The filament feeder of a 3D printer has a small stepper motor with a reduction of 3.5:1. We need the small gear on the motor's shaft.

It drives a gear of 63 teeth, module 0.4, pressure angle 20°, at 16.2 mm between centres. That gear is 4 mm wide and lies 5.5 to 9.5 mm from the motor's mounting face. The shaft is plain and round, 4 mm across, and ends 10 mm from that face. The pinion enters the gear case together with the motor, through a 9 mm hole.

The motor gives 0.19 N m at most, in both directions, at up to 370 rpm. The drive reverses thousands of times in a print, so the gear must never slip on its shaft. Light grease, indoors. One per machine, 3,000 a year.

A ratio of 3.5 against 63 teeth gives 18 teeth, just above the 17 at which a 20° tooth starts to be undercut. The tips are 8.0 mm across and pass the 9 mm hole.

The shaft has no flat, and only about 1.1 mm of metal lies between bore and tooth roots, too little for a set screw. So the gear is pressed on. Its bore is ground to 3.985 mm, which gives 0.015 mm of grip on a 4 mm shaft. At nominal sizes and a friction of 0.15 that holds about 4 N m, far above 0.19. A common motor shaft may be 0.012 mm under size, which with the bore's own tolerance could leave no grip. So the shaft must be ordered to h5, at most 0.005 mm under, and the bore held within ±0.003 mm: at least 0.007 mm of grip then remains, and about 1.9 N m. A small chamfer at one end starts the press. It takes about 4 / 0.002 = 2,000 N, which would ruin the motor's bearings, so the shaft's rear end must rest on the press, through an opening in the motor's rear cap or before that cap is fitted.

The teeth carry 0.19 / 0.0036 = 53 N, which bends them with roughly 110 MPa. Hobbed and case-hardened 16MnCr5 takes that and resists wear. The pinion is 5 mm wide, so it overlaps its partner by 0.5 mm on each side. Its teeth are thinned by 0.06 mm for backlash.

CAD program (CadQuery, mm):

```python
"""Pinion. z = 0 is its outer end, flush with the shaft's end, 10 mm from the motor's mounting face; z points to the motor, and the chamfered end goes on first."""

import math
import cadquery as cq

LEAD_IN = 0.3
GEAR_M = 0.4
PINION_TEETH = 18
BACKLASH = 0.06


def seat(body, d):
    """A bore finished to a fit, here by grinding, with its lead-in."""
    return body.faces(">Z").workplane(origin=(0, 0, 0)).cskHole(d, d + 2 * LEAD_IN, 90)


def gear_outline(module, teeth):
    """Involute teeth of 20 degrees, the first one on +x."""
    pitch = module * teeth / 2
    base, root, tip = pitch * math.cos(math.radians(20)), pitch - 1.25 * module, pitch + module
    roll = lambda r: math.tan(a := math.acos(min(base / r, 1))) - a
    half = lambda r: (math.pi * module / 2 - BACKLASH) / (2 * pitch) + roll(pitch) - roll(r)
    spot = lambda r, a: (r * math.cos(a), r * math.sin(a))
    low = max(base, root)
    mid = (low + tip) / 2
    outline = cq.Workplane("XY").moveTo(*spot(root, -half(low)))
    for a in [2 * math.pi * k / teeth for k in range(teeth)]:
        outline = (
            outline.lineTo(*spot(low, a - half(low)))
            .threePointArc(spot(mid, a - half(mid)), spot(tip, a - half(tip)))
            .lineTo(*spot(tip, a + half(tip)))
            .threePointArc(spot(mid, a + half(mid)), spot(low, a + half(low)))
            .lineTo(*spot(root, a + half(low)))
            .lineTo(*spot(root, a + 2 * math.pi / teeth - half(low)))
        )
    return outline.close()


PINION_BORE = 3.985
PINION_W = 5
teeth = PINION_TEETH
width = PINION_W
bore = PINION_BORE

gear = gear_outline(GEAR_M, teeth).extrude(width)
gear = seat(gear, bore)

result = gear
```
